Eight leads run freely through a robot's elbow joint and twist as it moves, and this bracket holds the clip at the far end of their run. Its footing is the flat floor of a recess in the elbow casting, milled 1.5 mm deep, with two M4 threads, 16 mm apart; from the point midway between them, the leads' axis stands square to the floor, 52 mm along the line of the screws and 7 mm to one side of it. The recess is centred on the screws and 36.4 mm wide along their line; across it, it reaches 29.2 mm to the leads' side and 8.2 mm to the other, with corners of 10.2 mm radius. The clip sits 203 mm above the floor, with its flat back 12 mm from the leads' axis, on the side away from the screws, and one M5 screw 17 mm from that axis; just below it the leads bulge to a radius of 16 mm and must touch nothing. Allow for a 30 N pull at the clip in any direction; the yearly number is 400.

A tall, light arm in one piece suits laser-cut sheet with a single bend. The steel is 4 mm S235, zinc plated.

The pull sets the root: 30 × 203 = 6.1 N m on a section 36 wide and 4 thick (96 mm³) gives 63 MPa of 235. If the foot rocks on its toe, 8 mm from the screws, each M4 sees about 380 N.

The leads bulge further than the clip's back stands off, so the web can't rise behind them. It rises beside them instead, with its edge 34 mm from their axis, and reaches across only at the top. The arm's lower edge is at 193 mm, above the bulge. Toward the top the web narrows to about 21 mm, where the bending is small.

The clip's M5 thread is tapped straight into the sheet: five turns, and no nut to hold in a narrow place. The corners are rounded to spare the leads.

CAD program (CadQuery, mm):

```python
"""Elbow harness stay. It stands on the recess's floor at z = 0, with the web's face on y = 0.

The point midway between the foot's screws is (0, 19, 0); the leads' axis is at x = 52, y = 12.
"""

import math
import cadquery as cq

J3_SEAT = -90  # reducer seat, across the arm's plane
CLEAR = {3: 3.4, 4: 4.5, 5: 5.5, 6: 6.6, 8: 9, 10: 11, 12: 13.5}
MOTOR_FACE = 80
SLEEVE_Z = -34
INSERT_THICK = 6
INSERT_SINK = 2
ELBOW_BUNDLE, STAY_SCREW = 18, 5  # bore of its clip; the clip's screw
J3_RUN = 300
STAY_SHEET, STAY_BEND, STAY_WIDTH, STAY_CORNER = 4, 4, 36, 10
STAY_FOOT, STAY_HOLES, STAY_ASIDE = 27, (8, 19), 52  # toe and screws, from the web's face; the foot's middle, from the run
STAY_RECESS = 1.5
STAY_SWEEP = 20
STAY_ROOT = 30
CLIP_WIDTH = 15


def polar(r, angle, centre=(0, 0)):
    return centre[0] + r * math.cos(math.radians(angle)), centre[1] + r * math.sin(math.radians(angle))


DECK_Y = J3_SEAT + MOTOR_FACE  # the elbow's inner deck


def clip_reach(d):
    return d / 2 + 3, d / 2 + 8  # bundle above the seat, screw beside it


J3_INSERT_Y = J3_SEAT + SLEEVE_Z + INSERT_SINK + INSERT_THICK  # its face toward the elbow
J3_CLIP_Y = J3_INSERT_Y + J3_RUN + CLIP_WIDTH / 2
ELBOW_HEAD = (STAY_ASIDE, J3_CLIP_Y - (DECK_Y - STAY_RECESS))  # (x, z) of its clip

# The bent sheet, seen along x
top = ELBOW_HEAD[1] + STAY_SWEEP
bend = (STAY_BEND, STAY_SHEET + STAY_BEND)
angle = (
    cq.Workplane("YZ")
    .moveTo(STAY_FOOT, 0)
    .lineTo(STAY_FOOT, STAY_SHEET)
    .lineTo(STAY_BEND, STAY_SHEET)
    .threePointArc(polar(STAY_BEND, 225, bend), (0, bend[1]))
    .lineTo(0, top)
    .lineTo(-STAY_SHEET, top)
    .lineTo(-STAY_SHEET, bend[1])
    .threePointArc(polar(STAY_BEND + STAY_SHEET, 225, bend), (STAY_BEND, 0))
    .close()
    .extrude(STAY_ASIDE + STAY_SWEEP, both=True)
)

# The outline of the stay's web, carried on down to the toe of its foot
x = STAY_WIDTH / 2
head_x, head_z = ELBOW_HEAD
inner = (x + STAY_SWEEP, head_z - STAY_CORNER - STAY_SWEEP)
shoulder = (STAY_CORNER, head_z)
root = (STAY_SWEEP - x, STAY_ROOT)
# direction square to the sloping edge, which is tangent to the shoulder's and the root's arcs
lean = 360 + math.degrees(
    math.atan2(root[1] - shoulder[1], root[0] - shoulder[0])
    - math.acos((STAY_CORNER - STAY_SWEEP) / math.dist(shoulder, root))
)
web = (
    cq.Workplane("XZ")
    .moveTo(-x, -STAY_FOOT)
    .lineTo(x, -STAY_FOOT)
    .lineTo(x, inner[1])
    .threePointArc(polar(STAY_SWEEP, 135, inner), (inner[0], head_z - STAY_CORNER))
    .lineTo(head_x, head_z - STAY_CORNER)
    .threePointArc((head_x + STAY_CORNER, head_z), (head_x, head_z + STAY_CORNER))
    .lineTo(shoulder[0], head_z + STAY_CORNER)
    .threePointArc(polar(STAY_CORNER, (90 + lean) / 2, shoulder), polar(STAY_CORNER, lean, shoulder))
    .lineTo(*polar(STAY_SWEEP, lean, root))
    .threePointArc(polar(STAY_SWEEP, (lean + 180) / 2, root), (-x, STAY_ROOT))
    .close()
    .extrude(2 * STAY_FOOT, both=True)
)

stay = angle.intersect(web).edges("|Z").edges(">Y").fillet(STAY_CORNER)

foot_holes = (
    cq.Workplane("XY")
    .pushPoints([(way * STAY_HOLES[0], STAY_HOLES[1]) for way in (1, -1)])
    .circle(CLEAR[4] / 2)
    .extrude(STAY_SHEET)
)

# Tapped hole, plain at the major diameter
clip_hole = (
    cq.Workplane("XZ")
    .center(head_x - clip_reach(ELBOW_BUNDLE)[1], head_z)
    .circle(STAY_SCREW / 2)
    .extrude(STAY_SHEET + 1, both=True)
)

result = stay.cut(foot_holes).cut(clip_hole)
```
